Drives the steering of a robot's wheel module. All heights are from the gearbox face, z = 0, on the shaft's axis.

- Shaft: 14 diameter, ending at z 37, with a 5 wide key from z 13 to 35 whose top is 9 from the axis.
- The mounting plate reaches z 15 and has a 40 round opening about the shaft.
- Mates with a fixed ring gear: module 2, 105 teeth, 20°, axis 125 away, teeth from z 22 to 44.
- A guard closes over it at z 39 and stands 38 from the axis.
- Torque: 15 N m continuous, 30.5 N m peak, both ways.
- It must come off the shaft for repair with the plate in place.
- Dusty and damp; 400 a year.

Centre distance and ring fix 20 teeth: pitch diameter 40, tips at 44. The teeth run from z 22 to 38, which leaves 1 mm under the guard. At peak they carry 30.5 / 0.02 = 1.5 kN, or about 150 MPa in bending over 16 mm of width. C45 bears that as supplied.

A hub 30 across and 10 long reaches down into the plate's opening with 5 mm to spare all round. It lengthens the grip on the key to 22 mm, for a side pressure of about 100 MPa at peak.

An M5 set screw presses on the key at z 18. There it is above the plate, where a hex key reaches it, and below the teeth, so no tooth is drilled. The blank is turned, broached for the keyway, tapped and hobbed, then zinc plated with its fits masked.

The part in CadQuery (millimetres):

```python
"""Pinion. The gearbox face is on z = 216 here, so every height is 216 more than from that face."""

import math
import cadquery as cq


def polar(radius, degrees):
    return radius * math.cos(math.radians(degrees)), radius * math.sin(math.radians(degrees))


MODULE = 2
PINION_TEETH = 20
BACKLASH = 0.1
PINION_Z, PINION_HUB, PINION_BORE, PINION_KEY = (228, 238, 254), 30, 14, (5, 9.3)


def gear(teeth, span):
    """Involute teeth of 20 degrees, the first on +x."""
    pitch = MODULE * teeth / 2
    base, root, tip = pitch * math.cos(math.radians(20)), pitch - 1.25 * MODULE, pitch + MODULE
    involute = lambda r: math.degrees(math.tan(a := math.acos(base / r)) - a)
    half = lambda r: 90 / teeth - math.degrees(BACKLASH / 2 / pitch) + involute(pitch) - involute(max(r, base))
    start = max(base, root)
    middle = (start + tip) / 2
    face = cq.Workplane("XY", origin=(0, 0, span[0])).moveTo(*polar(start, -half(start)))
    for k in range(teeth):
        a = 360 * k / teeth
        gap = (a + half(start), a + 360 / teeth - half(start))
        face = (
            face.threePointArc(polar(middle, a - half(middle)), polar(tip, a - half(tip)))
            .lineTo(*polar(tip, a + half(tip)))
            .threePointArc(polar(middle, a + half(middle)), polar(start, gap[0]))
        )
        if start > root:
            face = face.lineTo(*polar(root, gap[0])).lineTo(*polar(root, gap[1]))
        face = face.lineTo(*polar(start, gap[1]))
    return face.close().extrude(span[1] - span[0])


PINION_SET_Z = PINION_Z[0] + 6


def make_pinion():
    low, step, top = PINION_Z
    hub = cq.Workplane("XY", origin=(0, 0, low)).circle(PINION_HUB / 2).extrude(step - low)
    # DIN 6885 keyway
    keyway = cq.Workplane("XY", origin=(0, 0, low)).box(
        PINION_KEY[1], PINION_KEY[0], top - low, centered=(False, True, False)
    )
    set_hole = cq.Workplane("ZY", origin=(0, 0, PINION_SET_Z)).circle(5 / 2).extrude(-PINION_HUB / 2)
    return (
        gear(PINION_TEETH, (step, top))
        .union(hub)
        .faces("<Z")
        .workplane(origin=(0, 0, 0))
        .hole(PINION_BORE)
        .cut(keyway)
        .cut(set_hole)
    )


result = make_pinion()
```
